A thermostat breaks a heater's current slowly between two facing contacts. This is the one on the lower spring strip.

- The strip is 0.2 mm thick with a 1.7 mm hole, whose centre is the datum. The contact must be fixed there permanently.
- The strips are 2.4 mm apart at the hole when closed. The facing contact fills half of that.
- The strips lean 4 degrees to each other, and the angle changes by a few degrees in use.
- Force between the contacts is only 0.18 to 0.46 N.
- The load is 0.83 A, resistive, at 120 V and 60 Hz.
- Below the strip, no more than 1 mm may project, because earthed metal lies underneath.
- 3,000 pieces a year.

With so little force, the surface must stay conductive by itself. Fine silver does, since its tarnish conducts far better than the oxides of base metals, and it is enough for under one ampere of resistive load.

Silver is soft, so the contact is a cold-headed rivet. The shank swells to fill the 1.7 mm hole, and its tail is upset to 2.6 mm across and 0.4 mm high behind the strip.

The head is 1.2 mm high, half the gap, and 3 mm across. Its face is domed by 0.2 mm, a radius of about 5.7 mm. The dome's edge slopes about 15 degrees, so the changing lean moves the touching point a few tenths of a millimetre and never onto the rim.

The part in build123d (millimetres):

```python
"""Contact. Domed contact rivet, its shank swelled in the hole and upset behind a blade that is grip thick."""

from build123d import *

HANG = (Align.CENTER, Align.CENTER, Align.MAX)
LOWER_T = 0.2
CONTACT_D = 3
CONTACT_H = 1.2
CROWN = 0.2
SHANK_HOLE = 1.7
UPSET_D = 2.6
UPSET_H = 0.4
grip = LOWER_T
shank_d = SHANK_HOLE
upset_d = UPSET_D

with BuildPart() as contact:
    with BuildSketch(Plane.XZ):
        with BuildLine():
            rim = Polyline((0, CONTACT_H), (0, 0), (CONTACT_D / 2, 0), (CONTACT_D / 2, CONTACT_H - CROWN))
            TangentArc(rim @ 0, rim @ 1, tangent=(1, 0))
        make_face()
    revolve()
    Cylinder(shank_d / 2, grip, align=HANG)
    with Locations((0, 0, -grip)):
        Cylinder(upset_d / 2, UPSET_H, align=HANG)

result = contact.part
```
